Design the rotating housing of a wheel hub motor for a robotic mower; we need 80,000 a year. Measure along the axle, z = 0 at the tyre's inner face, outward positive.

A magnet ring with its own steel back, 150 mm outside, is glued in from z = 14 to 36 and must run true to a 6202 bearing (35 x 11) at z = 35 to 46. The fixed axle ends at z = 46. The windings reach z = 39.5 at a radius of 66.

A cover closes the inner side at z = 8. It centres in the same 150 mm bore, has six M4 screws on a radius of 83 and seals with a 1.5 mm O-ring. The wheel rim rests against z = 14, has a bore of 157.6 and six M4 screws on the same radius, midway between the others.

Peak torque is 14 N m, the wheel load about 70 N with knocks. It must stay watertight.

Since the magnets bring their own steel back, the drum need not be magnetic. I die-cast it in A380, which is light, leads heat out and suits 80,000 a year.

It is a closed bowl. The 178 mm flange is 6 mm thick, from the cover's face to the rim's, and holds all twelve M4 threads. At peak torque each rim screw carries only 14 / 0.083 / 6 = 28 N. The barrel tapers outside for draft; its root is 157 mm across and centres the rim with 0.3 mm all round.

Magnet bore, bearing seat and flange face are turned in one chucking, so they run true to each other. A step at z = 36 stops the magnet ring, and a 2.1 mm chamfer at the mouth holds the O-ring. The bearing seat is 34.986 mm, a light press.

The end web is 3 mm thick and starts at z = 42, which leaves 2.5 mm to the windings. A closed 3 mm end over the bearing keeps water out without a seal.

CAD program (CadQuery, mm):

```python
"""Drum."""

import math
import cadquery as cq

RIM_WEB_Z = (14, 17)
AXLE_SEAT = (12, 35)
AXLE_TIP = 46
WHEEL_BEARING = (15, 35, 11)
DRUM_BORE = 150
DRUM_FLANGE_D = 178
DRUM_FACE = 8
DRUM_SCREW_R = 83
MAGNET_RING = (14, 36)


def polar(radius, count, start=0, centre=(0, 0)):
    return [(centre[0] + radius * math.cos(a), centre[1] + radius * math.sin(a)) for a in (math.radians(start + 360 * k / count) for k in range(count))]


COVER_BOLTS, RIM_BOLTS = polar(DRUM_SCREW_R, 6), polar(DRUM_SCREW_R, 6, 30)
SEAT_R = WHEEL_BEARING[1] / 2 - 0.007
SEAL_CHAMFER = 2.1


def drum_profile():
    """The drum's section."""
    r, seat, face, flange = DRUM_BORE / 2, SEAT_R, DRUM_FACE, RIM_WEB_Z[0]
    bore = [(r + SEAL_CHAMFER, face), (r, face + SEAL_CHAMFER), (r, MAGNET_RING[1]),
        (r - 1.6, MAGNET_RING[1]), (r - 1.6, MAGNET_RING[1] + 0.5)]
    pocket = [(seat + 0.5, AXLE_SEAT[1] + 0.5), (seat, AXLE_SEAT[1] + 1), (seat, AXLE_TIP), (14.6, AXLE_TIP)]
    return [(DRUM_FLANGE_D / 2, face), *bore, (r - 2, 40), (r - 4, 42), (23, 42), (21.6, 40.6), (21.3, AXLE_SEAT[1] + 0.5), *pocket, (14.4, 47.5), (0, 47.5), (0, 50.5),
            (19.5, 50.5), (21, 49), (21.2, 46), (22.2, 45),
            (r - 2, 45), (r + 2, 41), (r + 3.5, flange), (DRUM_FLANGE_D / 2 - 0.3, flange)]


def make_drum():
    drum = cq.Workplane("XZ").polyline(drum_profile()).close().revolve(360, (0, 0, 0), (0, 1, 0))
    return (
        drum.copyWorkplane(cq.Workplane("XY", origin=(0, 0, RIM_WEB_Z[0])))
        .pushPoints(COVER_BOLTS + RIM_BOLTS)
        .hole(4)  # M4
    )


result = make_drum()
```
